At the end away from the motor, a motorized linear slide has to be closed, and its screw's tail support tied to the bed, which helps when end stops push that support outward with about 2,000 N on average. Measured from the bed's underside and centreline, the bed's end has M4 threads 11 mm deep at ±38 mm, 16 mm up, and the flush face of the tail support has the same threads at ±17.5 mm, 30.5 mm up. The bed is 104 mm wide, a cover behind reaches 67.5 mm up with edges that fall away from ±36 mm, the machine's surface lies at 0, and fixtures pass over at 69 mm. Indoor use; 1,000 a year.

Four M4 screws and a flat outline are all this needs, so it is milled from 6061-T6 flat bar, 7 mm thick. An M4 × 16 screw then reaches 9 mm into threads 11 mm deep, more than twice its diameter.

The plate is as wide as the bed, 104 mm. It starts 0.5 mm above the machine's surface, so it can't lift the bed off its seat, and ends at 67 mm, 2 mm below a passing fixture. Upper corners of 19 mm radius follow the falling edges of the cover and leave no sharp corner at hand height. The lower edges are bevelled 2.5 mm inward. The holes are 4.5 mm, which lets the plate settle on two separate parts whose threads never line up exactly.

The model, in FreeCAD:

```python
"""Front plate, drawn lying flat: x from the bed's centreline, y up from its underside, z = 0 against the bed's end."""

import FreeCAD as App
import Part
from FreeCAD import Vector

WIDTH = 104
CLEAR = {2: 2.2, 3: 3.4, 4: 4.5, 5: 5.5}
FRONT_PLATE_T = 7
PLATE_BOTTOM, PLATE_TOP, PLATE_R = 0.5, 67, 19
BEVEL_IN, BEVEL_Z = 2.5, 8.5  # lower edges' bevel: how far inward, and the height where it ends
END_SCREW_Y = 38
END_SCREW_Z = 16
TAIL_SCREW_Y, TAIL_SCREW_Z = 17.5, 30.5
SIDES = (-1, 1)


def mirrored(far):
    """A whole section from its half, listed from the bottom up."""
    return [*far, *[(-x, y) for x, y in reversed(far)]]


END_SCREWS = [(s * END_SCREW_Y, END_SCREW_Z) for s in SIDES]
TAIL_SCREWS = [(s * TAIL_SCREW_Y, TAIL_SCREW_Z) for s in SIDES]
PLATE_OUTLINE = mirrored([(WIDTH / 2 - BEVEL_IN, PLATE_BOTTOM), (WIDTH / 2, BEVEL_Z), (WIDTH / 2, PLATE_TOP)])

points = [Vector(x, y, 0) for x, y in PLATE_OUTLINE]
plate = Part.Face(Part.makePolygon(points + points[:1])).extrude(Vector(0, 0, FRONT_PLATE_T))

# the two upper corners, through the plate's thickness
corners = [
    e
    for e in plate.Edges
    if abs(e.CenterOfMass.y - PLATE_TOP) < 0.01 and abs(e.CenterOfMass.z - FRONT_PLATE_T / 2) < 0.01
]
plate = plate.makeFillet(PLATE_R, corners)

for x, y in END_SCREWS + TAIL_SCREWS:
    plate = plate.cut(Part.makeCylinder(CLEAR[4] / 2, FRONT_PLATE_T + 2, Vector(x, y, -1)))

result = plate
Part.show(result)
```
